Under the robot's controller board we want a guard that keeps loose cables and the metal deck away from the solder side, while pupils can still see the wiring.

Datum: the board's centre, y rearward. The board is 71 × 47 mm with 3.5 mm corners and M3 screws on 64 × 40. The guard sits on posts 6 mm above the deck, and 6 mm spacers separate it from the board.

Two four-way sockets hang under the board at x ±6.2. Their mouths face forward at y −16, 7.5 mm behind the board's front edge. Each plug is 9.8 wide and stands 1.8 out of the mouth. It must be drawn 5.5 forward and then leave downward, because the head's mount blocks the way 2.8 mm in front of the board. The load is only the clamping of the four screws. We build 3,000 robots a year.

Clear acrylic insulates and lets pupils follow the cables. At 1.5 mm it is stiff enough, since it is clamped at four corners and carries nothing. It is laser-cut to the board's own outline, 71 × 47 mm, with 3.2 mm holes on 64 × 40, so the same screws hold the whole stack.

The plugs shape the rest. Drawn forward by 5.5 mm, a plug reaches from y −16.5 to −23.3. It is then still over the panel, with the head's mount ahead of it. So I cut a bay into the front edge, 25 mm wide and 7.8 deep, from y −15.7 outward. Both plugs together span 22.2 mm and drop through it with 1.4 to spare at each side.

The bay's inner corners are rounded to 1 mm, because acrylic cracks from sharp ones. On each side of it 23 mm of panel remains to reach the front screws.

CAD program (CadQuery, mm):

```python
"""Lower panel."""

import cadquery as cq

M3_CLEAR = 3.2
BOARD_W = 71
BOARD_L = 47
BOARD_R = 3.5
STACK_X, STACK_Y = 64, 40
PANEL = 1.5
SET_BACK = 7.5
BAY_W = 25
PANEL_PLAY = 0.6


panel = (
    cq.Workplane("XY")
    .rect(BOARD_W, BOARD_L)
    .extrude(PANEL)
    .edges("|Z")
    .fillet(BOARD_R)
    .faces(">Z")
    .workplane(origin=(0, 0, PANEL))
    .rarray(STACK_X, STACK_Y, 2, 2)
    .hole(M3_CLEAR)
)

# the set-back sockets' plugs come up through it
bay = (
    cq.Workplane("XY")
    .center(0, -BOARD_L / 2)
    .rect(BAY_W, 2 * SET_BACK + PANEL_PLAY)
    .extrude(PANEL)
    .edges("|Z")
    .fillet(1)
)

result = panel.cut(bay)
```
